- Job: upper plate of a drone's hub and deck for its electronics. It closes four arm roots from above and carries camera and roof.
- Datum: hub centre, +y forward.
- Arms: 30 mm wide, 42.5° to the x axis; M4 bolts come up from below at radii 48 and 76.
- Room: a motor controller lies over each outer bolt, 5.2 mm above the arm's top. Nobody can reach a nut there.
- Roof posts, M3, 5.5 mm across flats: (±20, −104), (±20, −64), (±20, 60), (±27, 92).
- Camera brackets: M3 at (±20, 105) and (±20, 117).
- Boards: M3 on a 30.5 mm square. Canister bolts: M3 at (±26, 0) and (±26, −96).
- A 2.5 mm lead must pass down through the deck near (−5, 76).
- Load: 39 N m from one arm at radius 90 in a hard landing, shared with a 3 mm plate below the 8 mm arms.
- Needed: 2,000 a year.

Nuts that nobody can reach must hold themselves. So the arm bolts run into clinched M4 nuts, pressed into 5.4 mm holes. Plate 3 mm thick and a nut body 2 mm high make 5 mm, just under the controller. The roof posts screw onto clinched M3 studs in 3 mm holes. Both need a ductile metal plate, here 6061-T6.

As a couple over 11 mm, the landing moment puts 3.5 kN into a lobe. At the nut hole (30 − 5.4) × 3 = 74 mm² remain, so 48 MPa.

Four lobes cover the arms, a 62 mm tail reaches y = −110, and a 52 mm nose reaches y = 126 for the camera. Rounded ears widen the nose to 66 mm around the front posts. An M3 clinched stud needs 5.6 mm from its centre to the plate's edge, or the edge may bulge and the stud hold less. These widths give each of the four front studs 6 mm; 50 and 64 mm would leave 5 mm, which is 0.6 mm too little. The front window, 22 × 36 mm, also passes the lead; a matching one lightens the tail. The plate is routed and anodised black.

CAD program (CadQuery, mm):

```python
"""Clamp plate."""

import math
import cadquery as cq

CLEARANCE = {2: 2.2, 3: 3.4, 4: 4.5}
STUD_D = 3
CLINCH_SHANK = (5.4, 0.9)
ARM_ANGLE = 42.5
ARM_ROOT_W = 30
ARM_BOLTS = (48, 76)
PLATE_T = 3
LOBE_END, TAIL_Y, TAIL_W, NOSE_Y, BODY_W, HUB_R = 90, -110, 62, 126, 52, 46
LOCK_HOLE = 22
STANDOFF_X = 20
STANDOFF_YS = (-104, -64, 60)
FRONT_POST, POST_EAR_R = (27, 92), 14  # the front pair of standoffs stands wider, on ears
STACK = 30.5  # board stack, M3 on 30.5 square
PLATE_CORNER = 5
PLATE_BLEND = 6
EARS_W = 66  # over both ears; like BODY_W, it leaves the front studs 6 mm to the edge
DECK_WINDOW = (22, 36)
DECK_WINDOW_YS = (-78, 72)
ARM_TURNS = (180 + ARM_ANGLE, -ARM_ANGLE, ARM_ANGLE, 180 - ARM_ANGLE)  # rear left, rear right, front right, front left
SADDLE_BOLT_X = 26
SADDLE_BOLT_YS = (-96, 0)
CAMERA_Y = 111
CAMERA_W = 19
CHEEK_BOLT = (10.5, 6)


def polar(r, angle):
    return r * math.cos(math.radians(angle)), r * math.sin(math.radians(angle))


def both_sides(points):
    """The points and their mirror images across x = 0."""
    return [(side * x, y) for x, y in points for side in (-1, 1)]


def inside_corner(edge):
    """The sharp inside corners, where lobes, hub, tail, nose and ears meet."""
    x, y = abs(edge.Center().x), edge.Center().y
    on_hub = abs(math.hypot(x, y) - HUB_R) < 0.01 and abs(y) > 1
    on_nose = abs(x - BODY_W / 2) < 0.01 and 0 < y < NOSE_Y - PLATE_CORNER - 1
    on_tail = abs(x - TAIL_W / 2) < 0.01 and TAIL_Y + PLATE_CORNER + 1 < y < 0
    return on_hub or on_nose or on_tail


STACK_HOLES = both_sides([(STACK / 2, -STACK / 2), (STACK / 2, STACK / 2)])
STANDOFF_HOLES = both_sides([*[(STANDOFF_X, y) for y in STANDOFF_YS], FRONT_POST])
SADDLE_HOLES = both_sides([(SADDLE_BOLT_X, y) for y in SADDLE_BOLT_YS])
CHEEK_HOLES = both_sides([(CAMERA_W / 2 + CHEEK_BOLT[0], CAMERA_Y + side * CHEEK_BOLT[1]) for side in (-1, 1)])
ROOT_HOLES = [polar(r, turn) for turn in ARM_TURNS for r in ARM_BOLTS]

# four lobes over the arm roots, the tail and the nose
plate = cq.Workplane("XY").circle(HUB_R).extrude(PLATE_T)
for turn in ARM_TURNS:
    lobe = (
        cq.Workplane("XY")
        .pushPoints([polar(LOBE_END / 2, turn)])
        .slot2D(LOBE_END, ARM_ROOT_W, turn)
        .extrude(PLATE_T)
    )
    plate = plate.union(lobe)

tail = (
    cq.Workplane("XY", origin=(0, TAIL_Y, 0))
    .box(TAIL_W, -TAIL_Y, PLATE_T, centered=(True, False, False))
    .edges("|Z")
    .fillet(PLATE_CORNER)
)
nose = (
    cq.Workplane("XY")
    .box(BODY_W, NOSE_Y, PLATE_T, centered=(True, False, False))
    .edges("|Z")
    .fillet(PLATE_CORNER)
)
ears = (
    cq.Workplane("XY")
    .pushPoints(both_sides([(EARS_W / 2 - POST_EAR_R, FRONT_POST[1])]))
    .circle(POST_EAR_R)
    .extrude(PLATE_T)
)
plate = plate.union(tail).union(nose).union(ears)
plate = plate.edges("|Z").filter(inside_corner).fillet(PLATE_BLEND)

# windows; the link lead rises through the front one
windows = (
    cq.Workplane("XY")
    .pushPoints([(0, y) for y in DECK_WINDOW_YS])
    .rect(*DECK_WINDOW)
    .extrude(PLATE_T)
    .edges("|Z")
    .fillet(PLATE_BLEND)
)
plate = plate.cut(windows)

result = (
    plate.faces(">Z")
    .workplane(origin=(0, 0, 0))
    .pushPoints([(0, 0)])
    .hole(LOCK_HOLE)
    .pushPoints(ROOT_HOLES)
    .hole(CLINCH_SHANK[0])
    .pushPoints([*STACK_HOLES, *SADDLE_HOLES, *CHEEK_HOLES])
    .hole(CLEARANCE[3])
    .pushPoints(STANDOFF_HOLES)
    .hole(STUD_D)
)
```
